Needed: the tread of a drive wheel for an indoor robot that crosses shop floors, turns on the spot and stops by the grip of its two drive wheels.

- It sits on an aluminium rim, 105 mm in diameter and 32 wide, with plain edges.
- Rolling diameter 125 mm, which the speed and the axle height are set for.
- Wheel load 480 N at rest, 560 N on a sill. Torque up to 24 N m either way, 168 rpm.
- A stop asks a friction of about 0.3 on tiles; it mustn't mark them.
- A fixed plastic cover stands 1 mm from the rim's inner side, and a steel plate 2.5 mm from its outer side.
- 40 a year, and worn ones get replaced.

Grip, wear and clean floors call for polyurethane. At 40 a year a mould for this size isn't worth having, so the ring is turned from thick-walled tube and parted off.

The bore is 105.1, which leaves 0.05 mm all round for adhesive. At peak torque the bond carries 24 N m / 0.0525 m = 457 N. Spread over π × 105 × 32 = 10,560 mm², that is 0.04 MPa, so plain bonding holds and the rim needs no grooves.

The wall comes out at just under 10 mm, enough to wear and to soften small joints in the floor.

With 1 mm to the cover on one side, the tyre can't overhang the rim, so it is exactly 32 wide. Both edges are bevelled 3 × 3. This removes the sharp corner that turning on the spot would scrub, and leaves a flat tread of 26.

The part in CadQuery (millimetres):

```python
"""Tyre, drawn about the wheel's axis. z is the distance from the robot's middle, so the ring runs from 206.5 (the rim's inner side) to 238.5."""

import cadquery as cq

WHEEL_D, WHEEL_W, TRACK = 125, 32, 445
RIM_D = 105

TREAD_X = (TRACK / 2 - WHEEL_W / 2, TRACK / 2 + WHEEL_W / 2)
TREAD_EDGE = 3
TYRE_BORE = RIM_D + 0.1  # bond line

result = (
    cq.Workplane("XY", origin=(0, 0, TREAD_X[0]))
    .circle(WHEEL_D / 2)
    .extrude(WHEEL_W)
    .faces("<Z or >Z")
    .edges()
    .chamfer(TREAD_EDGE)
    .cut(
        cq.Workplane("XY", origin=(0, 0, TREAD_X[0]))
        .circle(TYRE_BORE / 2)
        .extrude(WHEEL_W)
    )
)
```
